Cover for a connection box, 40 a year. The box stands on a flat base of 126 × 95 mm. Your inner face lies 16.1 mm above the base and rests on four spacers with M3 screws at X ±51, Y ±39. Origin: the middle of the box.

Connectors rise through the top from a board 6 mm below it:
- 9-way D-sub at (−33, 16), (−33, 1.5), (−31, 31), (36, 1.5); 25-way at (19, 31). Their M3 jack posts stand 25 and 47 mm apart and clamp the top.
- Round sockets, 12 mm, at X 8, Y 16 and 1.5.
- Headers 7 × 7 at X −10, Y 16 and 1.5; 7 × 10.5 at (−53, 16); 7 × 12 at (−53, 1.5); 10 × 10 at (30, −28).

Two more stages may be added later. Provide their D-sub, round socket and 7 × 7 header at Y −13 and −27.5, each row covered for now by a strip inside, with M3 screws at X −55 and 19.

The lid has to close four sides and line up with a dozen connectors. One laser-cut sheet with four folded walls does both, and the cutter places every opening without tooling. I use 5052, 1.5 mm thick, because it bends at a 1.5 mm radius without cracking.

Folded, it measures 126 × 95 mm outside, like the base. The walls reach down to the base's upper face, 16.1 mm below the lid's inner face. At the corners the walls run on past their bends, to close the gaps that the folds would leave.

Headers have 0.4 mm of room on each side and round sockets 0.3. That takes up the scatter of soldered parts. The D-sub openings follow the shell, 17.9 and 39.9 mm wide, and the jack posts pass through 3.4 mm holes.

The two spare rows are cut now, so that a later stage needs no new lid. Their D-sub places have the D opening of the live rows, with 3.4 mm post holes at X −45.5 and −20.5, so that jack posts clamp the top there too. In a plain 30 × 9 mm slot they would find no metal to clamp, and in those rows the lid's own screws alone would hold the top. Nor would there be room to turn the posts in: 4.8 mm across flats, they measure 5.5 mm over the corners and need 25 + 5.5 = 30.5 mm, 0.5 more than such a slot has.

The part in CadQuery (millimetres):

```python
"""Box lid. Its inner face is z = 0."""

import math

import cadquery as cq

X, Y, Z = cq.Vector(1, 0, 0), cq.Vector(0, 1, 0), cq.Vector(0, 0, 1)
CLEAR = {2.5: 2.9, 3: 3.4, 4: 4.5, 5: 5.5, 6: 6.6}
SHEET_T = BEND_R = 1.5
BOARD_T = 1.6
HUB_W = 126
HUB_D = 95
HUB_STANDOFF, HUB_SPACER = 10, 6
HUB_BOARD_TOP = HUB_STANDOFF + BOARD_T
HUB_H = HUB_BOARD_TOP + HUB_SPACER + SHEET_T
HUB_SCREWS = [(x, y) for x in (-51, 51) for y in (-39, 39)]
HUB_ROWS = [16 - 14.5 * k for k in range(4)]
LIVE_ROWS, SPARE_ROWS = HUB_ROWS[:2], HUB_ROWS[2:]
INLET_X, SERIAL_X, AUX_X, POWER_X = -53, -33, -10, 8
HOST_PORTS, HOST_IO_PORT, INTERLOCK_PORT = [(-31, 31), (36, 1.5)], (19, 31), (30, -28)
BLANK_SCREW_XS = (-55, 19)
DSUB = {9: (30.8, 25, 16.9), 25: (53, 47, 38.9)}  # IEC 60807-3: flange, screw centres, shell
ROUND_SOCKET_D = 12
HUB_HEADERS = {"Inlet header": ((7, 10.5), (1, 2), 5), "Stop header": ((7, 12), (1, 3), 3.5),
               "Door header": ((10, 10), (2, 2), 4.2), "Box header": ((7, 7), (2, 2), 3)}


def across(width):
    return -width / 2, width / 2


STAGE_PORTS = [(SERIAL_X, y) for y in HUB_ROWS]  # spare rows too: a later stage's jack posts clamp the top there
HEADER_PORTS = {"Inlet header": [(INLET_X, LIVE_ROWS[0])], "Stop header": [(INLET_X, LIVE_ROWS[1])],
                "Door header": [INTERLOCK_PORT], "Box header": [(AUX_X, y) for y in LIVE_ROWS]}
DSUB_PORTS = [(spot, 9) for spot in STAGE_PORTS + HOST_PORTS] + [(HOST_IO_PORT, 25)]
JACK_POSTS = [(x + dx, y) for (x, y), ways in DSUB_PORTS for dx in across(DSUB[ways][1])]
BLANK_SCREWS = [(x, y) for y in SPARE_ROWS for x in BLANK_SCREW_XS]
LID_FLAT = HUB_W - 2 * (BEND_R + SHEET_T), HUB_D - 2 * (BEND_R + SHEET_T)
LID_WALL = HUB_H - 2 * SHEET_T - BEND_R
LID_EARS = BEND_R - 0.2, BEND_R + SHEET_T - 0.2  # side walls and long walls reach on to close the corners


def d_shell(width, height):
    return cq.Sketch().trapezoid(width, height, 80, angle=180).vertices().fillet(2.5)


def lid_top():
    top = cq.Workplane("XY").rect(*LID_FLAT).extrude(SHEET_T)
    for (x, y), ways in DSUB_PORTS:
        shell = d_shell(DSUB[ways][2] + 2, 9.5).moved(cq.Location((x, y, 0)))
        top = top.cut(cq.Workplane("XY").placeSketch(shell).extrude(SHEET_T))
    for piece, spots in {**HEADER_PORTS, "Box header": [(AUX_X, y) for y in HUB_ROWS]}.items():
        width, depth = HUB_HEADERS[piece][0]
        top = top.pushPoints(spots).rect(width + 0.8, depth + 0.8).cutBlind(SHEET_T)
    return (
        top.pushPoints([(POWER_X, y) for y in HUB_ROWS])
        .circle(ROUND_SOCKET_D / 2 + 0.3)
        .cutBlind(SHEET_T)
        .pushPoints(HUB_SCREWS + JACK_POSTS + BLANK_SCREWS)
        .circle(CLEAR[3] / 2)
        .cutBlind(SHEET_T)
    )


lid = lid_top()
outer_r = BEND_R + SHEET_T
diagonal = math.sqrt(0.5)
for way, (reach, length), ear in zip((X, Y), (LID_FLAT, LID_FLAT[::-1]), LID_EARS):
    for out in (way, way * -1):
        section = cq.Plane(origin=out * (reach / 2) - Z * BEND_R, xDir=out, normal=out.cross(Z))
        bend = (
            cq.Workplane(section)
            .moveTo(BEND_R, 0)
            .lineTo(outer_r, 0)
            .threePointArc((outer_r * diagonal, outer_r * diagonal), (0, outer_r))
            .lineTo(0, BEND_R)
            .threePointArc((BEND_R * diagonal, BEND_R * diagonal), (BEND_R, 0))
            .close()
            .extrude(length / 2, both=True)
        )
        wall = (
            cq.Workplane(section)
            .moveTo(BEND_R + SHEET_T / 2, -LID_WALL / 2)
            .rect(SHEET_T, LID_WALL)
            .extrude(length / 2 + ear, both=True)
        )
        lid = lid.union(bend).union(wall)

result = lid
```
